- Job: the support behind a patient's head from which a chest harness hangs when a tilt table stands upright.
- Datum: table's middle, underside of the first cross tie of the back frame; x towards the head, z towards the patient.
- Ties: undersides at z = 0, at x = 0 and x = 410. Each has two M6 threaded bosses facing down, at y = ±220.
- The back frame's tubes lie between z = 0 and 40 and end at x = 685.
- The pad lies between z = 40 and 125. It ends at x = 706, where it is 390 mm wide.
- Two 50 mm straps come along the pad's surface, turn round the support at y = ±143 and go on over the shoulders.
- Load: 1,350 N towards the feet, shared by the straps.
- In sight and in reach; wiped with disinfectant.
- One per table, 150 a year.

The straps need a smooth round bar at the height of the pad's surface, just beyond its end. One bent tube gives that bar and both its legs without a weld. I use 25 x 3 mm S355 tube, polished and chromed so that webbing slides and the surface wipes clean.

The legs run under the ties at y = ±220 and on beneath the frame's end, then rise at 60° behind the pad. The cross bar's top comes to z = 124, level with the pad, and its near side is 58 mm beyond the pad's end, so the straps pass freely. All four bends have a 50 mm radius, so one bending tool does them all.

Each leg carries 675 N at 124 mm, which is 84 N m. The weakest section is at the 6.6 mm screw holes, where this gives about 127 MPa. Four M6 screws go up through the legs into the bosses.

The model, in CadQuery:

```python
"""Strap hoop, drawn from the table's tilt axis with x towards the feet and z towards the patient; the brief's datum lies at (-1080, 0, 57)."""

import math
import cadquery as cq

CLEAR = {3: 3.4, 4: 4.5, 5: 5.5, 6: 6.6, 8: 9, 10: 11}
HIP = (-777, 77)
BACK_TUBE = 40
BACK_TIE_X = (-1080, -1490)
BACK_LOW = HIP[1] - BACK_TUBE / 2
HOOP_D, HOOP_WALL, HOOP_Y, HOOP_R, HOOP_KNEE, HOOP_RISE, HOOP_ANGLE = 25, 3, 220, 50, -1785, 143, 60
HOOP_START, HOOP_Z = BACK_TIE_X[0] + 30, BACK_LOW - HOOP_D / 2
HOOP_TOP = (HOOP_KNEE - HOOP_RISE * math.cos(math.radians(HOOP_ANGLE)), HOOP_Z + HOOP_RISE * math.sin(math.radians(HOOP_ANGLE)))


def path(corners):
    """A wire through (point, radius) corners."""
    points = [cq.Vector(*p) for p, _ in corners]
    edges, end = [], points[0]
    for k in range(1, len(points) - 1):
        p, r = points[k], corners[k][1]
        a, b = (points[k - 1] - p).normalized(), (points[k + 1] - p).normalized()
        half = math.acos(a.dot(b)) / 2
        start = p + a * (r / math.tan(half))
        middle = p + (a + b).normalized() * (r / math.sin(half) - r)
        edges.append(cq.Edge.makeLine(end, start))
        end = p + b * (r / math.tan(half))
        edges.append(cq.Edge.makeThreePointArc(start, middle, end))
    edges.append(cq.Edge.makeLine(end, points[-1]))
    return cq.Wire.assembleEdges(edges)


def hoop_corners():
    half = [((HOOP_START, HOOP_Y, HOOP_Z), 0), ((HOOP_KNEE, HOOP_Y, HOOP_Z), HOOP_R), ((HOOP_TOP[0], HOOP_Y, HOOP_TOP[1]), HOOP_R)]
    return half + [((x, -y, z), r) for (x, y, z), r in half[::-1]]


hoop = (
    cq.Workplane("YZ", origin=(HOOP_START, HOOP_Y, HOOP_Z))
    .circle(HOOP_D / 2)
    .circle(HOOP_D / 2 - HOOP_WALL)
    .sweep(path(hoop_corners()))
)
holes = (
    cq.Workplane("XY", origin=(0, 0, HOOP_Z - HOOP_D / 2 - 1))
    .pushPoints([(x, s * HOOP_Y) for x in BACK_TIE_X for s in (-1, 1)])
    .circle(CLEAR[6] / 2)
    .extrude(HOOP_D + 2)
)

result = hoop.cut(holes)
```
